Four posts carry the tower of a mobile robot over the gap through which its laser scanner looks out.

- Each stands between a 3 mm shelf and a 3 mm upper plate, whose facing sides are 54.5 mm apart.
- From below, an M6 stud stands 14 mm above the shelf's underside. From above comes an M6 × 16 screw.
- The posts stand at x ±100, y ±62 mm from the robot's axis.
- Someone may push the tower with 100 N, 0.75 m above the shelf. That puts about 300 N of pull or thrust and 25 N of side load on each post.
- They can be seen through the gap and shouldn't catch the eye.
- A fitter must be able to hold each post while the screw is tightened.
- Dry indoor air.
- 800 a year.

At 800 a year this is a bar-turning job. I choose hexagon bar, 13 mm across flats, in free-cutting steel: the flats take a spanner with no milling, and the lathe only faces and taps the ends.

The length is 54.5 mm, the gap itself. Both ends are tapped M6, 16 mm deep. The stud enters 11 mm and the screw 13 mm, so neither bottoms, and the post fits either way up. With the drill points, each hole is 21.5 mm deep, which leaves 11.5 mm of solid steel between them.

The load is small: 300 N of pull and 25 N × 27 mm of bending put about 70 MPa on an M6 thread. Width matters more, since the end faces must stand square on thin plates, and 13 mm leaves over 3 mm of face round the thread. The posts are blackened, which hides them in the gap and adds almost nothing to the length.

The part in build123d (millimetres):

```python
"""Lidar post."""

import math
from build123d import *

SHOULDER_Z = 246
SHOULDER_H = 24
SHOULDER_WALL = 2.5
DECK_Z = SHOULDER_Z + SHOULDER_H
POST_AF = 13
POST_THREAD = 16
SHELF_Z, SHELF_T = 207, 3
SHELF_TOP = SHELF_Z + SHELF_T
UPPER_T = 3
UPPER_TOP = DECK_Z - SHOULDER_WALL
FLIP = Rot(180, 0, 0)


def tan(degrees):
    return math.tan(math.radians(degrees))


def lathe(points):
    """The half section of a round piece, from (radius, height) corners."""
    with BuildSketch(Plane.XZ) as section:
        with BuildLine():
            Polyline(*points, close=True)
        make_face()
    return section.sketch


LIDAR_POST_L = UPPER_TOP - UPPER_T - SHELF_TOP


def tapped(d, depth, pitch):
    """A blind tapped hole along +z: the thread, then the tap drill and its point."""
    core, floor = (d - pitch) / 2, depth + 4 * pitch
    return lathe([(0, 0), (d / 2, 0), (d / 2, depth), (core, depth), (core, floor), (0, floor + core * tan(31))])


with BuildPart() as post:
    with BuildSketch():
        RegularPolygon(POST_AF / 2, 6, major_radius=False)
    extrude(amount=LIDAR_POST_L)
    for end in (Pos(), Pos(0, 0, LIDAR_POST_L) * FLIP):
        revolve(end * tapped(6, POST_THREAD, 1), Axis.Z, mode=Mode.SUBTRACT)

result = post.part
```
